Rover hands that pick up rocks and instruments have two fingers each, carried by a pair of parallel links so that the pads stay parallel. With two hands to a rover, eight fingers are needed a year.

Datum: the pin on the inner link, x toward the fingertip, y away from the opposite finger.

- The outer link's pin is at x = -23, y = 18.
- Both links are 8 mm thick, with 9 mm eyes at the pins, and come from behind. They swing through 45 degrees.
- Pins: 4 mm, 20 mm long, fixed in the finger and free in the links; their ends may not stand out.
- With the hand shut, the datum pin is 9.38 mm from the middle plane. The pads must then meet within 0.3 mm.
- Flat pad at least 35 mm long.
- Up to 190 N on the pad, at worst at the tip.
- Sharp grit, no lubricant.

Grit and hard rock wear the pads, and the pins are pressed straight into the metal. So I mill the finger from 7075, the harder of the usual aluminium alloys.

It is 20 mm wide, the length of the pins, so they end flush. A slot 8.4 mm wide, open behind, takes both links with 0.2 mm of play on each side. It ends at x = 7.8, clear of the inner link's eye. The pin holes are reamed first, through the solid block, then the outline is milled. The fork is cut last, with the finger held by its solid front: cheeks cut earlier would spring under the cutter and close in the vice.

The pad lies 9.3 mm below the datum pin, which leaves 0.08 mm to the middle plane when shut. It is flat from x = 5 to 44.

The worst load, 190 N at the tip, gives 8.4 N m about the datum pin. The two cheeks there are 5.8 mm thick and 11 mm deep, less the pin hole: 8,400 / 223 = 38 MPa. Toward the tip the finger thins to about 7 mm, so that it gets under small objects.

CAD program (CadQuery, mm):

```python
"""Finger. The origin is its pin on the inner link; the pad looks along -y."""

import cadquery as cq

PIN_TIGHT = {4: 0.02, 8: 0.03}  # how far a reamed hole is under the nominal size of the m6 pin pressed into it
OUTER_PIVOT, INNER_PIVOT, FINGER_LINK, FINGER_LINK_T = (86, 30), (109, 12), 50, 8
FINGER_W, FINGER_PAD, FINGER_LENGTH, PIN_D = 20, 9.3, 44, 4
PLAY = 0.2  # beside a link in its fork


def slab(points, half):
    """A plate through corners (u, v) or (u, v, radius)."""
    body = cq.Workplane("XY").polyline([p[:2] for p in points]).close().extrude(half, both=True)
    for u, v, radius in (p for p in points if len(p) == 3):
        body = body.edges("|Z").edges(cq.selectors.NearestToPointSelector((u, v, 0))).fillet(radius)
    return body


FORK = FINGER_LINK_T / 2 + PLAY
FINGER_BASE = (INNER_PIVOT[0] - OUTER_PIVOT[0], INNER_PIVOT[1] - OUTER_PIVOT[1])

bx, by = -FINGER_BASE[0], -FINGER_BASE[1]
finger = slab([(FINGER_LENGTH, -FINGER_PAD), (FINGER_LENGTH, -2, 2), (9, -1, 8), (bx + 1, by + 6.5, 4.5), (bx - 7, by - 1, 4.5), (-4, -4.5), (5, -FINGER_PAD)], FINGER_W / 2)
fork = (
    cq.Workplane("XY", origin=(bx - 10, 0, 0))
    .box(7.8 - (bx - 10), 2 * FINGER_LINK, 2 * FORK, centered=(False, True, True))
    .edges("|Y and >X")
    .fillet(3.2)
)
pins = (
    cq.Workplane("XY")
    .pushPoints([(0, 0), (bx, by)])
    .circle((PIN_D - PIN_TIGHT[PIN_D]) / 2)
    .extrude(FINGER_W / 2, both=True)
)

result = finger.cut(fork).cut(pins)
```
